Carrier for the electronics behind the face of a small pet camera. Datum: centre of its ball-shaped body; z forward along the lens, y up, x across. The lens looks 8 degrees up, so y leans back 8 degrees from the vertical.

- Visor: three posts end at z = 37, at (-10, 13), (10, 13) and (-15, 0).
- Camera: board 24 x 14 mm, front at z = 33, holes at x = ±9.5. A 12 mm square holder goes forward from it.
- Laser: 6 mm across, 10 mm long, front at x = 14.5, z = 43.2, aimed 20 degrees down from the lens.
- Main board: front face at z = 26, holes at (±16, 10) and (0, 20).
- Upper shell: two loops come straight down, 8 degrees off y, at x = ±9, each with a window 3.2 mm wide. The window's lower edge is caught at y = 18.6, z = 34, and must hold the shell's front down.
- An antenna lead passes the upper edge.
- Indoors, falls of 0.5 m. 60,000 a year.

Camera, laser and board all hang on one part, so their aim depends on one moulding and not on a stack of brackets. It is an ABS plate, 1.6 mm thick, screwed flat against the visor's posts at z = 37.

The camera's holder passes through a 12.4 mm square hole. Two short posts carry its board at z = 33, and three posts of 9.4 mm carry the main board behind it. All point backward, so they lie in one mould half and every screw is driven from behind.

The laser lies in an open cradle bored at its 20 degree dip, and is glued there.

Two barbs, 2.6 mm wide, stand on the plate's back. The shell's loops ride over their sloped tops and snap behind a 0.6 mm catch. A notch in the rim lets the antenna's lead by.

The part in build123d (millimetres):

```python
"""Camera bracket."""

from math import radians, tan
from build123d import *

SEAM_Z = 40  # the ball's centre and the level seam
DRAFT = 0.75
PIN_DRAFT = 0.55
HOOK_X, HOOK_Y, HOOK_Z, HOOK_W, HOOK_T, HOOK_GRIP = 9, -30.5, 63.2, 6, 1.2, 0.6  # loops under the brow, which snap on the camera bracket; placed in the level body, y back and z up from the floor
FACE_TILT = 8
BRACKET_FRONT, BRACKET_T, BRACKET_R, BRACKET_X, BRACKET_LOW = 37, 1.6, 24, 19.5, -9
BRACKET_SCREWS = [(-10, 13), (10, 13), (-15, 0)]
SENSOR_AT = 33
HOLDER_W = 12
CAMERA_SCREW_X = 9.5
LASER_D, LASER_L, LASER_X, LASER_FRONT, LASER_DIP = 6, 10, 14.5, 43.2, 20
MAIN_AT = 26
MAIN_SCREWS = [(-16, 10), (16, 10), (0, 20)]
PILOT = 1.6
CLEAR = 2.4
BOSS_D = 4.2
CENTRE = Vector(0, 0, SEAM_Z)
FACE = Pos(CENTRE) * Rot(-FACE_TILT, 0, 0)
FORWARD = FACE * Rot(90, 0, 0)  # z points forward, y up
LASER = Plane((LASER_X, -LASER_FRONT, 0), x_dir=(1, 0, 0), z_dir=Vector(0, -1, 0).rotate(Axis.X, LASER_DIP))


def block(x0, x1, y0, y1, z0, z1):
    return Solid.make_box(x1 - x0, y1 - y0, z1 - z0, Plane((x0, y0, z0)))


def post(d, tip, root, draft=DRAFT):
    """A boss or a cored hole, d across at its tip, growing toward its root."""
    way = Vector(root) - Vector(tip)
    plane = Plane(tip, z_dir=way)
    return Solid.make_cone(d / 2, d / 2 + way.length * tan(radians(draft)), way.length, plane) if draft else Solid.make_cylinder(d / 2, way.length, plane)


def cored(d, mouth, end):
    """A hole that a core pin forms, d across at its mouth."""
    return post(d, mouth, end, -PIN_DRAFT)


def rib(x0, x1, y0, y1, tip, root, draft=DRAFT):
    """A wall or pocket along z with that outline at its tip, growing toward its root."""
    h, way = abs(root - tip), 1 if root > tip else -1
    g = h * tan(radians(draft))
    plane = Plane((x0, y1 if way > 0 else y0, tip), x_dir=(1, 0, 0), z_dir=(0, -way, 0))
    return Solid.make_wedge(x1 - x0, h, y1 - y0, -g, -g, x1 - x0 + g, y1 - y0 + g, plane)


back = BRACKET_FRONT - BRACKET_T
laser = Rot(-90, 0, 0) * LASER.location
with BuildPart() as bracket:
    with BuildSketch(Plane.XY.offset(back)) as plate:
        Circle(BRACKET_R)
        with Locations((0, BRACKET_LOW)):
            Rectangle(2 * BRACKET_X, 50, align=(Align.CENTER, Align.MIN), mode=Mode.INTERSECT)
        fillet(plate.vertices(), 2)
        RectangleRounded(HOLDER_W + 0.4, HOLDER_W + 0.4, 0.5, mode=Mode.SUBTRACT)
        with Locations(*BRACKET_SCREWS):
            Circle(CLEAR / 2, mode=Mode.SUBTRACT)
        with Locations((LASER_X + 2, 4)):
            Rectangle(LASER_D + 4.4, 6, mode=Mode.SUBTRACT)
        with PolarLocations(BRACKET_R, 1, start_angle=140):  # notch for the antenna's lead
            Circle(2, mode=Mode.SUBTRACT)
    extrude(amount=BRACKET_T)
    add(rib(LASER_X - 2.6, LASER_X + 2.6, -3.4, 2, BRACKET_FRONT + 4.5, back))  # the laser's cradle
    add(laser * post(LASER_D + 0.1, (0, 0, 3), (0, 0, -LASER_L - 3), 0), mode=Mode.SUBTRACT)
    add(laser * block(-2.9, 2.9, -0.5, 3.05, -LASER_L - 3, 3), mode=Mode.SUBTRACT)
    for x in (CAMERA_SCREW_X, -CAMERA_SCREW_X):
        add([post(BOSS_D, (x, 0, SENSOR_AT), (x, 0, back)), post(BOSS_D - 0.4, (x, 0, BRACKET_FRONT + 1.5), (x, 0, BRACKET_FRONT))])
        add(cored(PILOT, (x, 0, SENSOR_AT), (x, 0, BRACKET_FRONT + 2)), mode=Mode.SUBTRACT)
    for x, y in MAIN_SCREWS:
        add(post(BOSS_D, (x, y, MAIN_AT), (x, y, back)))
        add(cored(PILOT, (x, y, MAIN_AT), (x, y, back)), mode=Mode.SUBTRACT)
    catch = (FORWARD.inverse() * Pos(0, HOOK_Y - HOOK_T / 2, HOOK_Z)).position
    for x in (HOOK_X, -HOOK_X):  # barbs for the loops under the brow
        with BuildSketch(Plane.YZ.offset(x)):
            with Locations((catch.Y, catch.Z)):
                root = back + 0.5 - catch.Z
                Polygon((-0.05, root), (0, 0), (0.55, -HOOK_GRIP), (0.9, -HOOK_GRIP), (2.3, 0.2), (3.3, root), align=None)
        extrude(amount=HOOK_W / 4 - 0.2, both=True)

result = bracket.part
```
